A robot's 3 mm aluminium lid must carry 50 kg of instruments, and it needs cross members underneath. Each one fits between two long aluminium members whose facing sides are 388 mm apart, and is welded to both and stitched to the lid. Assume the worst: the full 500 N set down on the middle of a single cross member.

Cables pass below, so nothing may hang more than 27 mm under the lid's lower face. The space is inside a closed body and dry. There are four per lid, 160 a year.

The worst case is a beam over 388 mm with 500 N at its middle: 500 × 388 / 4 = 48,500 N mm. A 25 × 25 × 2 mm square tube, with its rounded corners allowed for, has a section modulus of about 1,190 mm³. The stress is 41 MPa. That matters because welding softens 6063-T6 beside the stitches, to about half its strength, so I keep the stress low there too.

The tube is 25 mm high and clears the cables by 2 mm. A flat top gives the stitches a seat against the lid. It is stock extrusion, sawn square to 388 mm, with no holes or other work. It is powder-coated together with the lid once the frame is welded.

The model, in OpenSCAD:

```openscad
// Lid rib. x runs along it and z up; the origin is the tube's middle, so the lid's lower face is at z = 12.5.

$fn = 96;

HULL_W = 500;
SIDE_T = 6;
RAIL_W = 22;
// the tube's side and wall; the gap outside each long member
BEAM = 25;
BEAM_WALL = 2;
FRAME_PLAY = 3;
WALL_X = HULL_W / 2;
INNER_X = WALL_X - SIDE_T;
FRAME_X = INNER_X - RAIL_W - FRAME_PLAY - BEAM / 2;
width = BEAM;
height = BEAM;
wall = BEAM_WALL;
length = 2 * FRAME_X - BEAM;

module rounded_rectangle(w, h, r) {
    offset(r = r)
        square([w - 2 * r, h - 2 * r], center = true);
}

module beam() {
    rotate([90, 0, 90])
        linear_extrude(height = length, center = true)
            difference() {
                rounded_rectangle(width, height, 2 * wall);
                rounded_rectangle(width - 2 * wall, height - 2 * wall, wall);
            }
}

beam();
```
